A camera gimbal rests on four rubber balls under a drone, and this plate is what the balls stand on. Use the centre of the four balls as datum, y forward.

- Four M3-threaded posts from above end on its top face at x = ±12, y = ±26.
- The balls stand at x = ±30, y = ±26. Each is 12 mm across, with a 6.5 mm neck that snaps into a plate 2 to 2.5 mm thick.
- The gimbal's column passes down through the plate at y = -42. It is 17 mm wide and 6 mm thick there, and sways by up to 2 mm.
- A circuit board, 48 × 40 mm, hangs below on M3 screws at x = ±20, y = -54 and -86.

The gimbal weighs about 0.26 kg, and its centre of mass lies some 16 mm aft of the datum. At 3.6 times gravity each rear ball therefore presses with nearly 4 N, each front ball with about 1 N. One per aircraft, 300 a year.

The balls accept a plate of 2 to 2.5 mm. I take 2.5 mm for stiffness, since a plate that flexes would add its own spring to the rubber. With less than 4 N a ball, phenolic laminate is strong enough. It is light and insulates beside the circuit board. At 300 a year I rout and drill it from sheet, with no tooling.

The main field is 74 × 67 mm, which leaves about 4 mm outside each 6.5 mm ball hole. A tail, 48 mm wide, runs back to y = -90 and matches the board below it, so board and gimbal share one plate.

The column passes through a 24 × 12 mm slot. That gives 3.5 mm at its sides and 3 mm fore and aft, more than its 2 mm of sway, so it cannot strike the plate and short-circuit the rubber.

Posts and board use 3.2 mm holes. A central opening, 36 × 26 mm, saves about 3 g.

The model, in FreeCAD:

```python
"""Lower damper plate."""

import FreeCAD as App
import Part
from FreeCAD import Vector

CLEAR = {2.2: 2.4, 2.5: 2.7, 3: 3.2}
DAMPED_T = 2.5
DAMPER_NECK = 6.5
GIMBAL_PLATE, GIMBAL_POSTS, GIMBAL_DAMPERS = (74, 67), (24, 52), (60, 52)
GIMBAL_BOARD = (48, 40, 1.6)
GIMBAL_BOARD_Y = -70
GIMBAL_BOARD_HOLES = (40, 32)
ROLL_FACE = -45
COLUMN_T = 6
COLUMN_Y = ROLL_FACE + COLUMN_T / 2


def round_corners(shape, corner):
    upright = [e for e in shape.Edges if e.BoundBox.ZLength > DAMPED_T / 2]
    return shape.makeFillet(corner, upright)


def oblong(x0, x1, y0, y1, z0=0, z1=DAMPED_T, corner=0):
    box = Part.makeBox(x1 - x0, y1 - y0, z1 - z0, Vector(x0, y0, z0))
    return round_corners(box, corner) if corner else box


def panel(length, width, z0=0, z1=DAMPED_T, corner=0):
    return oblong(-length / 2, length / 2, -width / 2, width / 2, z0, z1, corner)


def discs(places, d):
    return [Part.makeCylinder(d / 2, DAMPED_T + 2, Vector(x, y, -1)) for x, y in places]


def corners(length, width, x=0, y=0):
    return [(x + i * length / 2, y + j * width / 2) for i in (-1, 1) for j in (-1, 1)]


BOARD_HOLES = corners(*GIMBAL_BOARD_HOLES, 0, GIMBAL_BOARD_Y)


def damper_plate(tail_end):
    plate = panel(*GIMBAL_PLATE)
    tail = oblong(-GIMBAL_BOARD[0] / 2, GIMBAL_BOARD[0] / 2, tail_end, 0)
    s = round_corners(plate.fuse(tail).removeSplitter(), 4)
    s = s.cut(panel(36, 26, -1, DAMPED_T + 1, corner=6))
    return s.cut(discs(corners(*GIMBAL_DAMPERS), DAMPER_NECK))


p = damper_plate(GIMBAL_BOARD_Y - GIMBAL_BOARD[1] / 2)
p = p.cut(oblong(-12, 12, COLUMN_Y - 6, COLUMN_Y + 6, -1, DAMPED_T + 1, corner=3))
p = p.cut(discs(corners(*GIMBAL_POSTS) + BOARD_HOLES, CLEAR[3]))

result = p
Part.show(result)
```
